We need 320 of these a year: the part that joins a track wheel's inner polyethylene disc to its bearing.

All distances run from the wheel's mid-plane towards the hull. The disc is bored 38 from 27 to 33, then 42 out to 51. A ball bearing, 17 x 35 x 10, sits from 35 to 45. A lip seal of 35 outside diameter and 5 width follows, flush with the disc at 51. From the other side comes the hub tube, whose end is 23.06 in diameter and reaches 33.5; it must stay put without screws.

The whole wheel carries up to 1.2 kN, half of it here. The wheel turns on a fixed axle, so the load travels round the bearing's outer ring. Grit and water surround the wheel.

Because the load travels round the outer ring, a sliding fit would let the ring creep and wear its seat. The seat is therefore a press fit, 34.98 mm, held to a band that gives 35 N7. It runs straight through to the mouth, so the same bore takes the lip seal.

The cup is turned from 6061-T6, with the bearing seat and the 23 mm tube bore cut in one chucking; that keeps wheel and tube in line. The tube gets 7.5 mm of press length between the chamfers.

Polyethylene creeps away from a plain press fit. The head is knurled and 42.5 mm across the knurl, 0.5 over the disc's bore, so that it bites on a warm day too. Polyethylene grows about 0.15 mm per metre and degree, aluminium 0.023, so 20 degrees of warming opens the 42 mm bore 0.11 mm more than the head grows, and a head only 0.1 over the bore would let the disc come loose. This head still has about 0.3 mm of bite after 40 degrees. Its step at 33 mm lands on the disc's own step and sets the depth. The inner end, at 37.8 mm, slips freely into the 38 bore, but reaches it only when the knurl is already 10 mm in. Until then just the chamfer on the head centres the cup, so the press must hold it square from the start. About 3.8 mm of wall remains round the bearing, knurl included.

The model, in build123d:

```python
"""Bearing cup. Its head is knurled, and bites into the inner disc; its mouth takes the lip seal."""

from build123d import *

DISC_W = 24
DISC_IN = 27
DISC_OUT = DISC_IN + DISC_W
WHEEL_BEARING = (17, 35, 10)
CUP_D, CUP_HEAD_D, CUP_IN, CUP_SEAT = 38, 42, 25, 35
TUBE_END_D = 23
CUP_STEP = CUP_SEAT - 2
BEARING_PRESS = 0.02
DISC_PRESS = 0.5  # over the knurl; warmth opens the polyethylene disc more than the head grows


def half_section(*corners):
    """Half section of a turned piece from its corners: (diameter, z), or (diameter, z, chamfer)."""
    spots, points = [Vector(c[0] / 2, c[1]) for c in corners], []
    for k, (spot, corner) in enumerate(zip(spots, corners)):
        beside = (spots[k - 1], spots[(k + 1) % len(spots)])
        points += [spot + (other - spot).normalized() * corner[2] for other in beside] if len(corner) > 2 else [spot]
    with BuildSketch(Plane.XZ) as section:
        with BuildLine():
            Polyline(*points, close=True)
        make_face()
    return section.sketch


def cup(*outside):
    """Seats for a 6003 bearing and for the hub tube; outside: the corners from the inner end to the outer."""
    seat = WHEEL_BEARING[1] - BEARING_PRESS
    with BuildPart() as body:
        revolve(half_section((TUBE_END_D, CUP_IN, 0.5), *outside, (seat, DISC_OUT, 0.5), (seat, CUP_SEAT), (seat - 6, CUP_SEAT), (seat - 6, CUP_SEAT - 1), (TUBE_END_D, CUP_SEAT - 1)), Axis.Z)
    return body.part


head = CUP_HEAD_D + DISC_PRESS

result = cup((CUP_D - 0.2, CUP_IN, 1), (CUP_D - 0.2, CUP_STEP), (head, CUP_STEP, 0.5), (head, DISC_OUT))
```
